- Top cover of a floor robot's dust bin; opened by hand, tight under suction.
- Datum: hinge axis, level with the bin's rim; y rearward, x from the middle.
- Hinge: 2 mm pins in bin lugs that begin at x ±58. The lid folds right over onto the bin's front.
- Rim: 142 wide at the front; its right side slopes outward by 6 degrees, to 151 in all; from y 90 it widens to 248 and follows the robot's round rear.
- Seal: foam under the lid, squeezed to 1.
- A handle well, 38 wide, stays open from y 119.
- Ceiling of the robot's bay: 3.6 above the axis; the bin slides in under it, front first.
- Catches on the bin: x ±103, y 88.5, undersides 12.3 below the axis.
- Load: 2 kPa on about 200 cm², 40 N inward.
- Emptied daily for years. 200,000 a year.

PC is tough enough for hooks that bend at every emptying. Injection moulding makes plate, hooks and hinge knuckles in one piece.

The plate is 2.2 thick. With 1 mm of squeezed foam below, its top stays 0.4 under the bay's ceiling, and its front edge is bevelled to find the way in. Two ribs, 2.5 deep, stiffen the wide middle against the 40 N.

Two hooks hang from the plate at x ±103. Each leg is about 1.1 thick and 13.3 long, and its barb overlaps the catch by 1.1. The barb hangs 12.3 below the hinge axis, so it swings 0.85 rearward as the lid rises, and the catch's face leans 0.1 toward it. To clear the catch's top the leg thus bends by 1.1 + 0.85 + 0.1, about 2.1, with a strain of 3 × 1.1 × 2.1/(2 × 13.3²) = 2.0%. PC bears about 4% once, but only about 2.4% repeatedly: legs 1.5 thick would reach 2.7%, too much for daily opening. The plate's edge lies flush with the legs' front faces, so that the mould's upper half can form these. Below each barb a sloping tab guides the hook past the catch, and gives a finger its hold.

Windows above the barbs let blades of the mould form them without slides. Only the hinge holes, 2.2 across, need side pins.

The model, in CadQuery:

```python
"""Bin lid, as it lies in the robot: z is the height above the floor, and the hinge axis lies at y = 25.9, z = 64.8."""

import math
import cadquery as cq

RIB = 1.6
SHUT_OFF = 4  # the lean of edges along which a mould's halves shut on each other
HALF, SIDE_R, CORNER_R = 165, 320, 130
CORNER_AT = (HALF - SIDE_R + math.sqrt(2 * (SIDE_R - CORNER_R) ** 2 - (SIDE_R - HALF) ** 2)) / 2
LINTEL = 68.4
BAY_FRONT = 30
BAY_HALF = 77
WING_Y = 115
MODULE_HALF = 124
BIN_RIM = 64.8
WEDGE = 6
LATCH_HALF = 21
LATCH_BACK = 145
HINGE_Y = 25.9
HINGE_Z = BIN_RIM
HINGE_X = 58
LID_UNDER = 65.8
LID_HOOK_X = 103


def polar(r, angle, centre=(0, 0)):
    return centre[0] + r * math.cos(math.radians(angle)), centre[1] + r * math.sin(math.radians(angle))


def plan_arcs():
    """Centre, radius, start and sweep of the plan's eight arcs."""
    a = math.degrees(math.asin(CORNER_AT / (SIDE_R - CORNER_R)))
    for turn in range(0, 360, 90):
        yield polar(HALF - SIDE_R, turn), SIDE_R, turn - a, 2 * a
        yield polar(CORNER_AT * math.sqrt(2), turn + 45), CORNER_R, turn + a, 90 - 2 * a


def plan(inset, z0, z1):
    arcs = list(plan_arcs())
    centre, r, start, _ = arcs[0]
    outline = cq.Workplane("XY", origin=(0, 0, z0)).moveTo(*polar(r - inset, start, centre))
    for centre, r, start, sweep_by in arcs:
        outline = outline.threePointArc(
            polar(r - inset, start + sweep_by / 2, centre),
            polar(r - inset, start + sweep_by, centre),
        )
    return outline.close().extrude(z1 - z0)


BIN_FRONT = BAY_FRONT - 0.5
BIN_HALF = BAY_HALF - 1.5
BIN_TOP = LINTEL - 0.4
REAR_LIP = 1.7
WING_FACE = WING_Y + 0.6


def bin_side(y):
    """The x of the bin's tapered right side."""
    return (WING_FACE - y) * math.tan(math.radians(WEDGE)) - BIN_HALF


LID_HOOKS, HOOK_Z = (LID_HOOK_X, -LID_HOOK_X), 52.5


def bin_plan(inset, z0, z1, rear=0.0, r=3.4):
    front, wing, half = BIN_FRONT + inset, WING_FACE + inset, MODULE_HALF - inset
    corners = [
        (BIN_HALF - inset, front),
        (BIN_HALF - inset, wing),
        (half, wing),
        (half, 180),
        (-half, 180),
        (-half, wing),
        (bin_side(wing) + inset, wing),
        (bin_side(front) + inset, front),
    ]
    return (
        cq.Workplane("XY", origin=(0, 0, z0))
        .polyline(corners)
        .close()
        .extrude(z1 - z0)
        .edges("|Z")
        .fillet(max(r - inset, 1))
        .intersect(plan(0.6 + inset + rear, z0, z1))
    )


LID_HOOK_W, LID_WINDOW = 10.6, 0.65  # a hook's width at its root, and how far its window reaches behind the wing's face
LID_BARB = HOOK_Z - 0.05  # square, and overlaps the catch by 1.1; the finger tab below it is also its lead-in
LID_HOOK = [
    (WING_FACE + y, z)
    for y, z in (
        (-2.6, LID_UNDER),
        (-1.6, LID_UNDER),
        (-1.45, LID_BARB),
        (-0.1, LID_BARB),
        (-0.1, LID_BARB - 0.6),
        (-5.4, LID_BARB - 6),
        (-6.4, LID_BARB - 5),
        (-2.75, LID_BARB - 1.4),
    )
]  # its leg is thin enough to bend daily


def lid_hook(x):
    """A hook from its side view; it tapers toward its tip."""
    tip_z = HOOK_Z - 7
    root = LID_HOOK_W / 2
    tip = root - (LID_UNDER - tip_z) * math.tan(math.radians(SHUT_OFF))
    front_view = (
        cq.Workplane("XZ")
        .polyline([(x - root, LID_UNDER), (x + root, LID_UNDER), (x + tip, tip_z), (x - tip, tip_z)])
        .close()
        .extrude(-200)
    )
    return (
        cq.Workplane("YZ", origin=(x - LID_HOOK_W, 0, 0))
        .polyline(LID_HOOK)
        .close()
        .extrude(2 * LID_HOOK_W)
        .intersect(front_view)
    )


thickness = BIN_TOP - LID_UNDER
under = cq.Workplane("XY", origin=(0, 0, LID_UNDER))
hook_places = [(x, WING_FACE) for x in LID_HOOKS]

latch_notch = (
    under.center(0, (LATCH_BACK - 0.1 + 180) / 2)
    .rect(2 * (LATCH_HALF - 1.9), 180 - (LATCH_BACK - 0.1))
    .extrude(thickness)
)
hook_roots = under.center(0, -0.8).pushPoints(hook_places).rect(14, 3.6).extrude(thickness)
# The mould forms the barbs through these.
hook_windows = (
    under.center(0, (LID_WINDOW - 1.6) / 2)
    .pushPoints(hook_places)
    .rect(LID_HOOK_W, LID_WINDOW + 1.6)
    .extrude(thickness)
)
# lead-in under the lintel
lead_in = (
    cq.Workplane("YZ")
    .polyline([(BIN_FRONT, BIN_TOP), (BIN_FRONT, BIN_TOP - 1.6), (BIN_FRONT + 4.5, BIN_TOP)])
    .close()
    .extrude(BAY_HALF, both=True)
)
lid = (
    bin_plan(0.5, LID_UNDER, BIN_TOP, REAR_LIP)
    .cut(latch_notch)
    .union(hook_roots)
    .cut(hook_windows)
    .cut(lead_in)
)

knuckle_plane = cq.Workplane("YZ", origin=(HINGE_X - 7, 0, 0))
knuckle_arm = (
    knuckle_plane.polyline(
        [
            (HINGE_Y, HINGE_Z),
            (HINGE_Y + 3.1, HINGE_Z),
            (HINGE_Y + 3.1, LID_UNDER),
            (BIN_FRONT + 1, LID_UNDER),
            (BIN_FRONT + 1, BIN_TOP),
            (HINGE_Y, BIN_TOP),
        ]
    )
    .close()
    .extrude(6.7)
)
knuckle = (
    knuckle_plane.moveTo(HINGE_Y, HINGE_Z)
    .circle(6.2 / 2)
    .extrude(6.7)
    .union(knuckle_arm)
    .cut(knuckle_plane.moveTo(HINGE_Y, HINGE_Z).circle(2.2 / 2).extrude(6.7))
)
lid = lid.union(knuckle).union(knuckle.mirror("YZ"))

for x in LID_HOOKS:
    lid = lid.union(lid_hook(x))

# stiffening ribs
ribs = under.pushPoints([(15, y + RIB / 2) for y in (60, 110)]).rect(106, RIB).extrude(-2.5)

result = lid.union(ribs)
```
